A small shutter keeps coating off the window in a vacuum chamber's door. The operator turns it from outside by a knob on its shaft.

- The shaft is 7.94 mm thick and ends 17 mm above the door's face. Its outer 12 mm has a flat 3.2 mm from the axis, which faces down when the shutter is shut.
- The knob sits on the door's face and turns 62° anticlockwise to open. It must set both ends of that travel itself.
- A fixed pin for this, 2.5 mm thick and 3 mm proud of the door, stands 6.5 mm to the right of the axis.
- Two O-rings on the shaft brake it. Allow for a hard twist of 1 N m.
- Below, the window's ring comes to 22 mm from the axis and, with its screws, stands 9 mm high.
- Above, the lever of the door's upper latch comes to 29 mm from the axis when latched. It lies 19 to 31 mm out from the door's face.
- Ordinary room air, bare or gloved fingers.
- One per machine, 30 machines a year.

The knob has to be a handle and an end stop in one. Its underside has an arc slot 3 mm wide and 3.5 mm deep, at 6.5 mm radius, that runs over the fixed pin. The slot's ends stop the shutter after 62°. A twist of 1 N m presses the pin with 1,000 / 6.5 = 154 N, or about 20 MPa over its 2.5 x 3 mm side, so aluminium is enough.

The grip is a hexagon 36 mm across flats. At 18 mm radius the same twist takes 56 N, and the flats keep fingers from slipping. It begins 15 mm above the door, higher than the window's screws. Its corners, 20.5 mm from the axis, clear the latch lever by 8.5 mm. No finger fits in there, so the grip is held at its left and right.

Below it the neck is only 22 mm thick. There an M4 set screw, 11 mm up, reaches the shaft's flat and still ends below the surface. The 8 mm bore is blind, so the front stays closed.

I mill it from 6061, since hexagon and slot aren't round, and anodise it.

The model, in build123d:

```python
"""Window knob."""

from math import cos, degrees, radians, sin
from build123d import *

def polar(radius, angle):
    return (radius * cos(radians(angle)), radius * sin(radians(angle)))


VIEW_SWING = 62
VIEW_KNOB_NECK = (22, 15)
SPINDLE_D = 8
KNOB_SCREW = 11
STOP_R, STOP_PIN = 6.5, 2.5  # the pin that runs in each knob's arc slot
CUT = Mode.SUBTRACT
CENTRE = [(0, 0)]
ON_BASE = (Align.CENTER, Align.CENTER, Align.MIN)
ALONG_Y = Plane.XZ  # sketch x, y = x, z; heights run toward -y


def rod(d, z0, z1, at=CENTRE, on=Plane.XY, mode=Mode.ADD):
    with Locations(*[on.location * Pos(x, y, min(z0, z1)) for x, y in at]):
        Cylinder(d / 2, abs(z1 - z0), align=ON_BASE, mode=mode)


def bore(d, z0, z1, at=CENTRE, on=Plane.XY):
    rod(d, z0, z1, at, on, CUT)


def reamed(d, z0, z1, at=CENTRE, on=Plane.XY):
    """Blind reamed holes from z0 to z1, with the pilot hole 1 deeper."""
    bore(d, z0, z1, at, on)
    bore(round(d - 0.2, 1), z1, z1 + (1 if z1 > z0 else -1), at, on)


def raised(sketch, z0, z1, on=Plane.XY, mode=Mode.ADD):
    extrude(sketch.moved(on.location * Pos(0, 0, min(z0, z1))), abs(z1 - z0), dir=on.z_dir, mode=mode)


def hexagon(apothem, r=0, at=CENTRE):
    """Flats toward x, corners toward y."""
    with BuildSketch() as sketch:
        with Locations(*at):
            RegularPolygon(apothem, 6, major_radius=False, rotation=30)
        if r:
            fillet(sketch.vertices(), r)
    return sketch.sketch


def arc_slot(radius, start, sweep, width):
    with BuildSketch() as sketch:
        SlotArc(Edge.make_three_point_arc(*[polar(radius, start + sweep * k / 2) for k in range(3)]), width)
    return sketch.sketch


def knob_bore(swing, reach):
    """A knob's seat on the spindle, with the arc slot that limits it to a turn of swing about +z."""
    reamed(SPINDLE_D, 0, 18)
    bore(4, 0, reach, [(0, KNOB_SCREW)], ALONG_Y)
    spare = degrees(0.25 / STOP_R) * (1 if swing > 0 else -1)
    raised(arc_slot(STOP_R, -spare, 2 * spare - swing, STOP_PIN + 0.5), 0, 3.5, mode=CUT)


d, neck = VIEW_KNOB_NECK
with BuildPart() as knob:
    rod(d, 0, neck)
    raised(hexagon(18, 2), neck, 25)
    chamfer(knob.edges().group_by(Axis.Z)[-1], 1.2)
    knob_bore(VIEW_SWING, d / 2)

result = knob.part
```
